Two carbon spring rods end inside a carbon laminate at the heel of a leg brace. This part sets their place while the resin cures, and stays buried with them.

Measured from the rods' lower ends, and forward from the plane of their axes:
- Rods 12.7 mm in diameter, 18 mm between centres. The first 18 mm are bonded; above that, foam tape makes them 14.7 mm.
- Two locating pegs, 2.8 mm, on the centreline at 3.5 and 26.5 mm height. They point rearward from seats 8.5 mm ahead of the rods' plane.
- A steel band, 0.6 mm thick, is held to the front by two M3 × 6 screws at 11 and 19 mm height.
- The rods go in from behind, and the laminate closes over them.
- In the hardest landing each rod end pushes rearward with about 4.8 kN, which the laminate behind it takes.
- Carbon and moisture all round. 300 a year.

The rods arrive from behind, so I cradle them in two open grooves instead of bored holes. The plate is 32 × 30 mm and 5 mm thick, its front face on the peg seats. It is milled from flat 7075-T6 bar, which is light and strong at thin sections, and anodised to keep the aluminium off the carbon.

The grooves are 12.9 mm in diameter, which leaves 0.1 mm of resin round each rod and 2 mm of metal in front. For the foam tape they widen to 14.9 mm. The change starts at 14.7 mm height, so the resin thickens over the last 3.3 mm of the bond, and it ends at 18 mm. Above that the metal is only 1 mm thick, so the change runs out on a 6 mm radius instead of a step.

Pegs and screws all lie on the centreline, in the land between the grooves. Two 3 mm peg holes, 23 mm apart, fix place and angle. The M3 threads run through the full 5 mm. The front's upright edges are chamfered by 1 mm where plies pass over them.

The model, in CadQuery:

```python
"""Lower anchor. z runs up from the rods' lower ends, and forward is -x. The grooves widen over the last 3.3 mm of the bonded length."""

import cadquery as cq

ROD_D = 12.7  # half-inch stock
ROD_GAP = 18  # between centres
FILM = 0.1  # resin round what is buried
SEAT_WALL = 1  # of the foam tape
LOWER_BOND = 18  # above this the rod is wrapped in foam tape and free to bow
SOCKET_D = ROD_D + 2 * FILM
SEAT_D = SOCKET_D + 2 * SEAT_WALL
ANCHOR_LENGTH, ANCHOR_WIDTH = 30, 32
ANCHOR_FRONT, ANCHOR_BACK = 8.5, 3.5  # both faces lie ahead of the rods' plane
ANCHOR_CORNER = 1
RELIEF_R = 6  # where the lower anchor's grooves widen for the wrap
WINGS_AT = 15  # from the rods' ends, to the middle of the steel band, where forward bending levers the anchor off its peg seats
PEGS = [3.5, 26.5]
PEG_HOLE = 3
PEG_CHAMFER = 0.4
WING_SCREW_D = 3
WING_SCREW_PITCH = 8

ROD_PAIR = [(0, -ROD_GAP / 2, 0), (0, ROD_GAP / 2, 0)]
WING_SCREWS = [way * WING_SCREW_PITCH / 2 for way in (-1, 1)]


def anchor():
    """Two grooves for the rods, two holes for the locating pegs and two tapped holes for the steel band, whose ends are the wings. The plies close the grooves from behind."""
    front = cq.Workplane(cq.Plane(origin=(-ANCHOR_FRONT, 0, 0), xDir=(0, -1, 0), normal=(-1, 0, 0)))
    sockets = cq.Workplane("XY").pushPoints(ROD_PAIR).circle(SOCKET_D / 2).extrude(ANCHOR_LENGTH)
    return (
        cq.Workplane("XY")
        .box(ANCHOR_FRONT - ANCHOR_BACK, ANCHOR_WIDTH, ANCHOR_LENGTH, centered=(False, True, False))
        .translate((-ANCHOR_FRONT, 0, 0))
        .edges("|Z and <X")
        .chamfer(ANCHOR_CORNER)
        .cut(sockets)
        .copyWorkplane(front)
        .pushPoints([(0, z) for z in PEGS])
        .cskHole(PEG_HOLE, PEG_HOLE + 2 * PEG_CHAMFER, 90)
        .copyWorkplane(front)
        .pushPoints([(0, WINGS_AT + screw) for screw in WING_SCREWS])
        .hole(WING_SCREW_D)
    )


relief = (
    cq.Workplane("XY", origin=(0, 0, LOWER_BOND - RELIEF_R))
    .circle(SEAT_D / 2)
    .extrude(ANCHOR_LENGTH)
    .faces("<Z")
    .edges()
    .fillet(RELIEF_R)
)
plate = anchor()
for rod in ROD_PAIR:
    plate = plate.cut(relief.translate(rod))

result = plate
```
